The cross slides of a woodworking machine are wound sideways by hand, over a dovetail that fits in a groove along their back. This part ends the travel in one direction, and keeps chips out of the groove's end. Depths are from the back edge of the slide's end face.

- The end face is iron, 210 mm wide and 39 mm deep, with 4 mm corners. Nothing should project past its outline.
- The groove is open at the back and 17 mm deep. The dovetail in it is 150 mm wide, and its end must meet the part.
- In the middle, a channel for the screw, 34 mm wide, goes on to 27 mm deep. The screw does not reach this end.
- In front of the groove, the middle 80 mm of the end face is a wall 12 mm thick, with an open window behind it.
- Wound hard against the stop with 6 N·m, the Tr20 x 4 screw pushes with about 2.8 kN (30 % efficiency). This pushes the part away from the slide.
- Six per machine, 60 machines a year.

A flat plate both stops the dovetail and shuts the groove. It is laser-cut from 6 mm S235 with its holes, tumbled and painted; nothing on it needs machining. The outline repeats the slide's end, 210 x 39 mm with 4 mm corners, so no edge stands out where a hand passes.

Two 9 mm holes for M8 screws are 28 mm from the back edge and 32 mm to either side of the middle. There they meet the 12 mm wall in front of the groove and beside the screw's channel, which gives them a thread 1.5 diameters long.

The dovetail presses about 8.5 mm from the back edge, so its 2.8 kN bends the plate over 19.5 mm: 55 N·m. Only the two screws hold the plate, so the bend gathers about them: spread at 45° from each 13 mm head, it takes in 52 mm of the width. Across twice that, less the holes, 86 x 6 mm, it is 107 MPa. At 3 mm it would be four times as much, some 430 MPa, far past the 235 MPa at which this steel yields.

The model, in CadQuery:

```python
"""Stop plate. The back edge of the slide's end face is at y = 23, and the plate lies on that face at z = 0."""

import cadquery as cq

CLEAR = {4: 4.5, 5: 5.5, 6: 6.6, 8: 9, 10: 11, 12: 13.5, 16: 17.5}  # ISO 273 clearance holes
SLIDE = 210
CROSS_BACK = 23
CROSS_FACE = 62
CROSS_EDGE_R = 4
STOP_PLATE_T = 6
END_SCREWS = [(51, -32), (51, 32)]


def make_stop_plate():
    return (
        cq.Workplane("XY")
        .center(0, (CROSS_BACK + CROSS_FACE) / 2)
        .rect(SLIDE, CROSS_FACE - CROSS_BACK)
        .extrude(STOP_PLATE_T)
        .edges("|Z")
        .fillet(CROSS_EDGE_R)
        .faces(">Z")
        .workplane(origin=(0, 0, STOP_PLATE_T))
        .pushPoints([(x, y) for y, x in END_SCREWS])
        .hole(CLEAR[8])
    )


result = make_stop_plate()
```
